A fitter without electric power works a pilot valve by pressing a small pin with a pen. The pin pushes the valve's armature off its air seat.

Heights are from the seat, in mm.
- The armature's rubber face rests at 0 and must move down 0.15.
- Passage above the seat: 0.6 wide at 0, widening to 1.3 at 1.4. Air must still enter it, by a groove in the well's floor, with the pin pressed.
- Well: 3.4 across from 1.4, then 4.7 across from 3.4 to 5.9.
- Lid: 5.9 to 6.9, hole 3.4. The pin must not stand above it or come out.
- Return spring: 3.1 outside, 2.4 inside, from 1.4 to 3.8 at rest.
- An O-ring of 3 × 1 seals the pin in the 4.7 bore.
- The well is always under supply air, 3 to 7 bar; 30 N at most to press.
- −5 to 50 °C, IP65; 280,000 a year.

Air pushes the pin outward over its whole sealed bore: 17.3 mm² × 0.7 MPa = 12 N at 7 bar. That leaves 18 N of the allowed 30 N for the springs and seal friction.

Acetal slides well and moulds cleanly at this size; blue makes the pin easy to find.

The point rests 0.25 mm above the seat. A step meets the well's floor after 0.5 mm, so the point goes 0.25 mm past the seat: 0.15 mm moves the armature and its rubber takes the other 0.1 mm. That margin covers scatter in the parts. The point tapers from 0.9 to 0.4 mm, so air from the groove can pass.

A 3.1 mm neck leaves 0.8 mm for the 1 mm cord, a 20 % squeeze. The 4.55 mm shoulder above holds the ring down and can't pass the lid's 3.4 mm hole. One side of it has a flat 0.5 mm deep, where the gate's scar stays off the bore.

The part in OpenSCAD (millimetres):

```openscad
// Override. Its point reaches through the supply seat and pushes the armature off it; the armature's rubber takes the last 0.1 mm.
// Heights here are from the valve's sole, 16.6 mm below the seat.

$fn = 96;

GATE_SINK = 0.5;  // room for a gate's scar where it faces another piece
VALVE_H = 23.5;
SEAT_Z = 16.6;
WELL_Z = 18;
BUTTON_Z = 20.4;
IDLE = 0.25;
PUSH = 0.5;
LID_Z = 22.5;
SHOULDER_D = 4.55;  // keeps the override captive
SHOULDER_Z = 21.7;
eps = 0.01;

module pin() {
    difference() {
        rotate_extrude()
            polygon([
                [0, SEAT_Z + IDLE],
                [0.4 / 2, SEAT_Z + IDLE],
                [0.9 / 2, WELL_Z + PUSH],
                [2.3 / 2, WELL_Z + PUSH],
                [2.3 / 2, BUTTON_Z],
                [3.1 / 2, BUTTON_Z],
                [3.1 / 2, SHOULDER_Z],
                [SHOULDER_D / 2, SHOULDER_Z],
                [SHOULDER_D / 2, LID_Z],
                [3.2 / 2, LID_Z],
                [3.2 / 2, VALVE_H],
                [0, VALVE_H]
            ]);

        // this flat keeps the gate's scar off the bore
        translate([SHOULDER_D / 2 - GATE_SINK, -3, SHOULDER_Z - eps])
            cube([3, 6, LID_Z - SHOULDER_Z + 2 * eps]);
    }
}

pin();
```
